At the dry end of a greased propeller tube, one part must hold the shaft's ball bearing and its lip seal, and take in the grease. z runs aft along the shaft from the forward face of the motor bracket's aft leg.

- Bracket: 3 mm plate with a 16 mm reamed hole on the axis; two M3 threads, 13 mm out, 45 degrees either side of upright. The part mounts from aft.
- Tube: 10 mm outside, fixed in the hull, starting at z 19. The part must slide off it for service and be tight against grease; an O-ring, 10 x 1.5, is available.
- Shaft: 3.99 mm, 6,500 rpm. Bearing: 4 x 13 x 5, fitted from the front, pushed aft with up to 22 N.
- Seal: 4 x 9 x 3, lip aft.
- Grease: M5 nipple, from above, up to 2 bar.
- Damp bilge; 300 a year.

Bearing, seal and tube must share one axis, so this is a turned part, in aluminium 6061, anodised. It takes two chuckings, and the holes follow in a jig.

From the front come the bearing's seat, 12.99 mm for a light press, and a shoulder that takes the 22 N. Behind it stands a web 1.5 mm thick with a 4.4 mm bore. It backs the seal almost to its lip: 2 bar on the seal's ring is about 10 N. Then follow the seal's 9 mm seat and a chamber that the grease port enters at z 15, ahead of the tube's end.

The socket is 10.2 mm in diameter and takes 10 mm of tube. Its groove, 12.3 mm across, leaves 1.15 mm for the 1.5 mm cord, a squeeze of 23 %.

A 15.95 mm spigot centres the part in the bracket. The 32 mm flange, 3 mm thick, carries the two screws. The whole is 29 mm long.

The part in OpenSCAD (millimetres):

```openscad
// Bearing housing. From z = 0: ball bearing, web, lip seal, grease chamber with its port toward +x, and the socket for the stern tube with its O-ring.

$fn = 96;
eps = 0.01;

M3_HOLE = 3.4;
BRACKET_T = 3;
HOUSING_D = 20;
HOUSING_L = 29;
HOUSING_SEAT = 16;  // in the motor's bracket
HOUSING_PLAY = 0.05;
FLANGE_D = 32;
FLANGE_T = 3;
FLANGE_SCREW_R = 13;
GREASE_AT = 15;
GREASE_D = 5;
BEARING_W = 5;
SEAT_D = 12.99;
RELIEF_D = 11;
RELIEF_L = 0.5;
WEB_T = 1.5;  // it backs the seal up to its lip against the grease gun
WEB_BORE = 4.4;
GLAND_D = 9;
GLAND_L = 3.2;
GLAND_LEAD = 1.3;
SOCKET_D = 10.2;
SOCKET_GROOVE_AT = HOUSING_L - 4;  // O-ring 10 x 1.5
SOCKET_GROOVE_D = 12.3;
SOCKET_GROOVE_W = 2;

SIDES = [-1, 1];  // the two screws, either side of upright

SEAL_AT = BEARING_W + RELIEF_L + WEB_T;

r = HOUSING_D / 2;
spigot = (HOUSING_SEAT - HOUSING_PLAY) / 2;
flange = FLANGE_D / 2;
back = BRACKET_T + FLANGE_T;
seat = SEAT_D / 2;
relief = RELIEF_D / 2;
web = WEB_BORE / 2;
gland = GLAND_D / 2;
socket = SOCKET_D / 2;
mouth = SEAL_AT + GLAND_L;

module half_section() {
    polygon([
        [seat + 0.3, 0], [spigot - 0.4, 0], [spigot, 0.4], [spigot, BRACKET_T],
        [flange, BRACKET_T], [flange, back], [r, back],
        [r, HOUSING_L - 0.4], [r - 0.4, HOUSING_L],
        [socket + 0.6, HOUSING_L], [socket, HOUSING_L - 1],
        [socket, mouth + GLAND_LEAD], [gland, mouth], [gland, SEAL_AT],
        [web, SEAL_AT], [web, SEAL_AT - WEB_T],
        [relief, SEAL_AT - WEB_T], [relief, BEARING_W],
        [seat, BEARING_W], [seat, 0.3]
    ]);
}

module housing() {
    difference() {
        rotate_extrude() half_section();

        // O-ring groove
        translate([0, 0, SOCKET_GROOVE_AT])
            cylinder(d = SOCKET_GROOVE_D, h = SOCKET_GROOVE_W, center = true);

        // flange screws
        for (side = SIDES)
            rotate([0, 0, side * 45])
                translate([FLANGE_SCREW_R, 0, BRACKET_T - eps])
                    cylinder(d = M3_HOLE, h = FLANGE_T + 2 * eps);

        // grease port
        translate([0, 0, GREASE_AT])
            rotate([0, 90, 0])
                cylinder(d = GREASE_D, h = HOUSING_D);
    }
}

housing();
```
